The tray is the body's main shelf, top face z 930. Datum: x from the middle, y rearward from the steering axes. It joins side plates at x ±410 and ends at y 330; two upright webs, 10 mm thick, are welded under it at x ±305, from y −370 to 330; the nose shell passes (±363, −475) and (±410, −419).

On top:
- battery, 176 kg, slid in from the front, M10 from below: x ±375, y −200, 250
- oil tank, M8: x −126, 316, y −441, −304
- power box, M6: x −347, −155, y −436, −314

Hung below:
- pump, M8: x 179, 267, y −219, 303
- three units, M6: x −269, −177, y −363.5, −176.5, −148.5, 38.5, 66.5, 253.5

Passages: 42 mm hose at (223, −355); cables at (−265, −395), (−122, −250) and (345, −275).

A rear cover takes M5 screws in the back edge at x ±280. All units together: 260 kg. A 58 kg motor also hangs under the middle. Thirty a year.

260 kg of units stand on this shelf or hang from it, and a motor besides, so one thick flat plate is simpler than a thin one with a frame of stiffeners. I take 10 mm S355, laser-cut and tapped, and weld it in between the side plates.

The thickness earns its weight in the threads. M8 and M6 hold directly in 10 mm, so the tank, the pump and the other units need no nuts. The back edge is thick enough for the cover's M5 threads, drilled 16 mm deep.

One thread sits close to a web: the tank's M8 at (316, −304) opens 2 mm from the outer face, where an unbroken weld would run into it. So I leave that face unwelded from y −320 to −288, 12 mm past the hole each way, and have a tap run through the hole after welding.

The battery's own threads take its screws, so it gets 11 mm clearance holes. Its path stays flat, with no lip at the front.

The front corners are cut from (410, −375) to (362, −455), which follows the nose and clears it. Cables pass through three windows with 10 mm corners, the largest 110 by 26, and the suction hose through a 48 mm hole.

The model, in OpenSCAD:

```openscad
/* Tray. */

$fn = 96;

PLATE = 10;
CLEAR_10 = 11;      // ISO 273 clearance hole for M10
SIDE = 420;
DECK_Y = [-215, 330];
TRAY_Z = 930;
TRAY_FRONT = -455;
TRAY_WAYS = [[-265, -395, 110, 26], [-122, -250, 44, 36], [345, -275, 26, 26]];      // for the inverters' cores, the belly's leads and the bumper's
BELLY_MID = 223;
PUMP_Y = 42;
SUCTION_AT = [BELLY_MID, -355];
REAR_SCREWS = [for (x = [-280, 280]) [x, TRAY_Z - PLATE / 2]];
EAR = 22;

// Units: length, width, tapped hole
OIL_TANK = [420, 165, 8];
POWER_BOX = [170, 150, 6];
AUXILIARY_INVERTER = [165, 120, 6];
BUFFER_BATTERY = [165, 120, 6];
PUMP_UNIT = [500, 116, 8];

PACK_Y = 25;
PACK_SCREWS = [for (x = [-375, 375], y = [-225, 225]) [x, y]];
PACK_HOLES = [for (p = PACK_SCREWS) [p[0], PACK_Y + p[1]]];

TRAY_UNITS = [[OIL_TANK, [95, -372.5]], [POWER_BOX, [-251, -375]]];
HUNG_UNITS = [
    [PUMP_UNIT, [BELLY_MID, PUMP_Y]],
    [AUXILIARY_INVERTER, [-BELLY_MID, -270]],
    [AUXILIARY_INVERTER, [-BELLY_MID, -55]],
    [BUFFER_BATTERY, [-BELLY_MID, 160]]
];

inside = SIDE - PLATE;
front = 362;            // half the front edge, to the sharp corner
shoulder = -375;        // where the sides begin to taper
corner = 10;
eps = 0.1;

module holes(d, points) {
    for (p = points)
        translate(p) circle(d = d);
}

module opening(u, v, wide, high, radius) {
    translate([u, v])
        offset(r = radius)
            square([wide - 2 * radius, high - 2 * radius], center = true);
}

// Where a unit's four screws stand.
function feet(unit) =
    [for (x = [-1, 1], y = [-1, 1]) [x * (unit[0] + EAR) / 2, y * (unit[1] / 2 - 14)]];

module holes_for(units, turn = 0) {
    for (u = units)
        translate(u[1]) rotate(turn) holes(u[2] == undef ? u[0][2] : u[2], feet(u[0]));
}

module outline() {
    run = corner * tan(atan2(shoulder - TRAY_FRONT, inside - front) / 2);
    hull() {
        translate([-inside, shoulder])
            square([2 * inside, DECK_Y[1] - shoulder]);
        for (side = [-1, 1])
            translate([side * (front - run), TRAY_FRONT + corner])
                circle(r = corner);
    }
}

difference() {
    translate([0, 0, TRAY_Z - PLATE])
        linear_extrude(PLATE)
            difference() {
                outline();
                for (way = TRAY_WAYS)
                    opening(way[0], way[1], way[2], way[3], 10);
                holes(48, [SUCTION_AT]);
                holes(CLEAR_10, PACK_HOLES);
                holes_for(TRAY_UNITS);      // the web's outer face has no weld from y = -320 to -288, beside the tank's thread at (316, -304), which is tapped again after welding
                holes_for(HUNG_UNITS, 90);
            }

    for (p = REAR_SCREWS)
        translate([p[0], DECK_Y[1] + eps, p[1]])
            rotate([90, 0, 0])
                cylinder(d = 5, h = 16 + eps);
}
```
